On one side of a washed-down jetting head, a fixed hub on the yoke's cheek carries the head's bearing, and the motor inside the head turns itself against it. Going inward from the cheek's inner face, which has four 4.5 mm holes in a 16 mm square, come the head's wall at 6.5 mm with an 18.5 mm hole, a 17 mm lip seal at 11 to 15, a 17 × 26 × 5 bearing at 15.5 to 20.5, and the motor's face at 24.5; a 12 mm motor sleeve lies at 8.5 to 22.5, gripped at 8.5 to 14.5 by a slip ring for a 13.5 mm bore, which lets go at 3.5 N m. Washers on the head's wall come within 16 mm of the axis, the hub must slide in its bearing to suit the yoke's width, and 200 are needed a year.

The hub is a flanged stub. The flange is 30 mm across, inside the ring of washers, and 5 mm thick, which leaves 1.5 mm to the head's wall. That gap also lets the hub slide inward while the head is fitted. Four M4 threads run through the flange for screws from outside the cheek.

The stub ends 22.5 mm from the cheek and is 0.01 mm under 17 mm, so it slides in the bearing and takes up the yoke's tolerance. Its end tapers to 15 mm over 1.8 mm, with its edge rounded to 0.3 mm, to enter the seal's lip without cutting it. A relaxed lip for a 17 mm shaft can be as narrow as 16 mm, so a taper that stopped there could catch it with its edge; the usual lead-in goes 1 mm further. The taper starts 0.2 mm past the bearing, and leaves 0.75 mm of wall at the mouth.

A 13.5 mm bore, 14 mm deep, takes sleeve and slip ring and leaves a wall of 1.7 mm. The ring sits deeper than the bearing, so its grip cannot swell the stub where the bearing slides. At 3.5 N m the wall sees about 6 MPa of shear. The ring's grip asks more of it: with a friction of 0.15 on a radius of 6 mm it presses with 3.9 kN in all, which makes some 60 MPa of hoop stress, still far under the 200 MPa or so at which 303 yields.

It stands in the wash and is round throughout: turned from 303 stainless, then drilled and tapped.

The part in FreeCAD (millimetres):

```python
"""Tilt hub. z = 0 is the cheek's inner face, and the stub points inward, to -z."""

import FreeCAD as App
import Part
from FreeCAD import Vector

SIDES = (-1, 1)
BEARING_FIT = 0.01  # over the bore where an inner ring is pressed on, under it where it slides on
LIP_LEAD_D, LIP_LEAD_L, LIP_LEAD_R = 15, 1.8, 0.3  # the stub's end: the seal's relaxed lip can be as narrow as 16
MOTOR_SHAFT = (8, 3, 14)
SLEEVE_L = MOTOR_SHAFT[2]
SLIP_BORE = 13.5
YOKE_HALF = 44
YOKE_T = 3
TILT_SCREW_PITCH = 16
FLANGE_D, FLANGE_T = 30, 5
TILT_BEARING = {-1: (10, 22, 6), 1: (17, 26, 5)}
BLOCK_T = 12
HEAD_HALF = 34.5
HEAD_WALL_T = 2
HEAD_INNER = HEAD_HALF - HEAD_WALL_T
TILT_HUB_X = YOKE_HALF - YOKE_T
BLOCK_REACH = TILT_HUB_X - HEAD_INNER + BLOCK_T  # from the cheek to the inner face of the block that holds bearing and seal in the head
TILT_HUB_L = BLOCK_REACH + 2
TILT_HUB_D = TILT_BEARING[1][0] - BEARING_FIT

TILT_HUB_HOLES = [(s * TILT_SCREW_PITCH / 2, e * TILT_SCREW_PITCH / 2) for s in SIDES for e in SIDES]

lead = Part.makeCone(LIP_LEAD_D / 2, TILT_HUB_D / 2, LIP_LEAD_L, Vector(0, 0, -TILT_HUB_L))
end_edge = [e for e in lead.Edges if isinstance(e.Curve, Part.Circle) and e.CenterOfMass.z < -TILT_HUB_L + 0.01]
lead = lead.makeFillet(LIP_LEAD_R, end_edge)

stub = Part.makeCylinder(TILT_HUB_D / 2, TILT_HUB_L - LIP_LEAD_L - FLANGE_T, Vector(0, 0, LIP_LEAD_L - TILT_HUB_L))
flange = Part.makeCylinder(FLANGE_D / 2, FLANGE_T - 1, Vector(0, 0, -FLANGE_T))
rim = Part.makeCone(FLANGE_D / 2, (FLANGE_D - 2) / 2, 1, Vector(0, 0, -1))
hub = flange.multiFuse([rim, stub, lead]).removeSplitter()

hub = hub.cut(Part.makeCylinder(SLIP_BORE / 2, SLEEVE_L + 1, Vector(0, 0, -TILT_HUB_L - 1)))
for x, y in TILT_HUB_HOLES:
    hub = hub.cut(Part.makeCylinder(4 / 2, FLANGE_T + 2, Vector(x, y, -FLANGE_T - 1)))

result = hub
Part.show(result)
```
